Each moving contact of a contactor pivots on a 3 mm pin and is pressed down by a spring. One bracket holds pin, spring and contact. A braid carries the current.

Datum: the pin's axis.
- Mounting face: 2.5 mm behind the pin, with M6 bolts 16.5 and 34.5 mm above it.
- Contact: 25 mm wide, with a tail 10 mm wide and 8 mm thick centred on the pin. At rest it points forward and 17° up, stopped from below 49 mm from the pin. It lifts 5.2° further in use.
- Spring: its upper seat has a 6 mm press-in peg, 14 mm in front of the pin and 56 mm above. The axis leans 32° from the mounting face. It pushes with 85 N at rest and 120 N lifted, 41 mm from the pin.
- Contacts are changed with ordinary tools; the pin pulls out by hand.
- One million operations; 2,000 brackets a year.

Pin, stop and spring seat all lie in one plane, so a single bent strip can carry them. I use 25 × 5 mm S235 flat bar, as wide as the contact, with three bends of 7 mm inside radius, then zinc.

- **Upper arm:** bent square to the spring's axis, with a reamed hole for the peg.
- **Lower arm:** it reaches forward and turns up, so that its end edge stops the contact 49 mm from the pin.
- **Window:** drilled and broached, 10.5 × 12 mm. It guides the tail with 0.25 mm at each side. Lifted to 22°, the tail needs 8 / cos 22° + 5 × tan 22° = 10.7 mm of height.
- **Pin hole:** 3.1 mm, crosswise through the bar, so the pin slides out by hand.
- **Weakest section:** at the window and pin hole. At rest the stop carries 85 × 41 / 49 = 71 N, which gives 71 × 49 / 46 mm³ = 76 MPa, well under the steel's 235 MPa yield.

CAD program (OpenSCAD, mm):

```openscad
// Contact bracket. x points forward and z up; the pin's axis runs along y through FULCRUM, at x = 47.5 and z = 38.5.

$fn = 96;
eps = 0.01;

CLEAR_6 = 6.6;  // ISO 273 clearance hole
PLATE = 10;
UPRIGHT_X = 15;
SPRING_L = 34;
SEAT_T = 2;
PEG_D = 6;
SHOE_H = 4.5;
SHOE_SLANT = 15;
SEAT_ARM = 13;  // from the peg's axis to the upper arm's end
BAR_W = 25;
CARRIER_X = UPRIGHT_X + PLATE;
WING_T = 20;
BRACKET_X = CARRIER_X + WING_T;
BRACKET_T = 5;
BRACKET_R = 7;
BRACKET_BOLTS = [55, 73];
FULCRUM = [BRACKET_X + BRACKET_T / 2, 38.5];
FINGER_ANGLE = 17;
CURL_Z = 18;
CURL = [44, -11];
FINGER_REST = 53;
FINGER_T = 8;
SHOE_X = 43;
TAIL_WINDOW = [10.5, 12];
TAIL_PIN_X = 4;
TAIL_PIN_HOLE = 3.1;
LUG_T = 3;
MOVING_HORN_T = 3;
STACK_H = FINGER_T + LUG_T + MOVING_HORN_T;

// A point of a frame [x, z, angle], in the side view.
function spot(frame, x, z) = [
    frame[0] + x * cos(frame[2]) - z * sin(frame[2]),
    frame[1] + x * sin(frame[2]) + z * cos(frame[2])
];

// A frame set in another one, its x axis raised by angle.
function place(frame, x, z, angle = 0) =
    let (p = spot(frame, x, z)) [p[0], p[1], frame[2] + angle];

FINGER = place([FULCRUM[0], FULCRUM[1], FINGER_ANGLE], -TAIL_PIN_X, -FINGER_T / 2);
CONTACT_SHOE = place(FINGER, SHOE_X, STACK_H);
SHOE_FACE = place(CONTACT_SHOE, 0, SHOE_H, SHOE_SLANT);

BRACKET_PEG = place(SHOE_FACE, 0, SPRING_L + SEAT_T);
ARM_TIP = spot(BRACKET_PEG, SEAT_ARM, 0);
BRACKET_FACE = BRACKET_X + BRACKET_T;
BRACKET_LINE = [
    spot(FINGER, FINGER_REST, 0),
    spot(FINGER, CURL[0], CURL[1]),
    [BRACKET_FACE, CURL_Z],
    [BRACKET_FACE, ARM_TIP[1] - (ARM_TIP[0] - BRACKET_FACE) * tan(FINGER_ANGLE + SHOE_SLANT)],
    ARM_TIP
];

function unit(v) = v / norm(v);

// The unit normal on the left of the leg from a to b.
function left(a, b) = let (u = unit(b - a)) [-u[1], u[0]];

// The arc of a right-hand bend at b, r inside, drawn at distance t outside it.
function bend(a, b, c, r, t) =
    let (
        m = left(a, b),
        n = left(b, c),
        centre = b - (m + n) * r / (1 + m * n),
        start = atan2(m[1], m[0]),
        turn = acos(m * n),
        steps = ceil(turn * $fn / 360)
    )
    [for (i = [0 : steps])
        let (angle = start - turn * i / steps)
        centre + (r + t) * [cos(angle), sin(angle)]];

// The line with its corners bent to r, moved to the left by t.
function bent_line(line, r, t) =
    let (last = len(line) - 1)
    concat(
        [line[0] + t * left(line[0], line[1])],
        [for (i = [1 : last - 1]) each bend(line[i - 1], line[i], line[i + 1], r, t)],
        [line[last] + t * left(line[last - 1], line[last])]
    );

// A strip bent along line, which is its right-hand face and turns right at each corner.
module bent(line, t, r, width) {
    inside = bent_line(line, r, 0);
    outside = bent_line(line, r, t);
    rotate([90, 0, 0])
        linear_extrude(height = width, center = true)
            polygon(concat(inside, [for (i = [len(outside) - 1 : -1 : 0]) outside[i]]));
}

module bracket() {
    difference() {
        bent(BRACKET_LINE, BRACKET_T, BRACKET_R, BAR_W);

        // bolts
        for (z = BRACKET_BOLTS)
            translate([BRACKET_X - eps, 0, z])
                rotate([0, 90, 0])
                    cylinder(d = CLEAR_6, h = BRACKET_T + 2 * eps);

        // spring peg
        translate([BRACKET_PEG[0], 0, BRACKET_PEG[1]])
            rotate([0, -BRACKET_PEG[2], 0])
                translate([0, 0, -eps])
                    cylinder(d = PEG_D, h = BRACKET_T + 2 * eps);

        // window for the finger's tail
        translate([FULCRUM[0], 0, FULCRUM[1]])
            cube([BRACKET_T + 2 * eps, TAIL_WINDOW[0], TAIL_WINDOW[1]], center = true);

        // tail pin
        translate([FULCRUM[0], 0, FULCRUM[1]])
            rotate([90, 0, 0])
                cylinder(d = TAIL_PIN_HOLE, h = BAR_W + 2 * eps, center = true);
    }
}

bracket();
```
